A travel track for a heavy robot stands on two upright hollow steel beams, 304.8 mm high with 19 mm corner radii, whose facing sides are 676.8 mm apart; at each of five pairs of feet one piece has to tie them together. The guide on a beam's outer side presses down with up to 52 kN, 87 mm outside the beam's middle, and a hard stop can double that, so each tie must be able to keep a beam from rolling by itself. The ties are welded in before the whole bed is stress-relieved in a furnace, anchor studs rise 31 mm above the beams' underside close by, and 200 ties are needed a year.

The beam tries to roll with 52 kN × 87 mm = 4.5 kN·m, or 9 in a hard stop, and the tie resists by bending upright. That asks for height. I take S355 box section, 203.2 high, 101.6 wide, with a 6.35 wall. Its section modulus is about 190 cm³, so 9 kN·m gives 47 N/mm².

At 203.2 it lands wholly on the flat of the beam's side, which is 266.8 high between the corner radii, so the weld can run all round. Centred on the beam, its underside is 50.8 above the beam's, and clears the anchor studs by about 20.

The piece is sawn square to 676.8 and needs no other shaping but one hole. Once both ends are welded shut, air would be trapped inside during stress relief, so an 11 mm vent goes through the middle of the lower wall.

The model, in build123d:

```python
"""Cross member."""

from functools import cache
from build123d import *

CUT = Mode.SUBTRACT
BEAM_W = 101.6
BEAM_FACE = 440
SPAN = 2 * (BEAM_FACE - BEAM_W)
CROSS_W, CROSS_H, CROSS_WALL, CROSS_R = 101.6, 203.2, 6.35, 12


def disc(d, z0, z1, at=Plane.XY, mode=Mode.ADD, spots=((0, 0),)):
    add([Solid.make_cylinder(d / 2, z1 - z0, Plane(at.location * Pos(x, y, z0))) for x, y in spots], mode=mode)


@cache
def make_cross_member():
    with BuildPart() as member:
        with BuildSketch(Plane.YZ):
            RectangleRounded(CROSS_W, CROSS_H, CROSS_R)
            RectangleRounded(CROSS_W - 2 * CROSS_WALL, CROSS_H - 2 * CROSS_WALL, CROSS_R - CROSS_WALL, mode=CUT)
        extrude(amount=SPAN / 2, both=True)
        disc(11, -CROSS_H / 2, CROSS_WALL - CROSS_H / 2, mode=CUT)  # vent
    return member.part


result = make_cross_member()
```
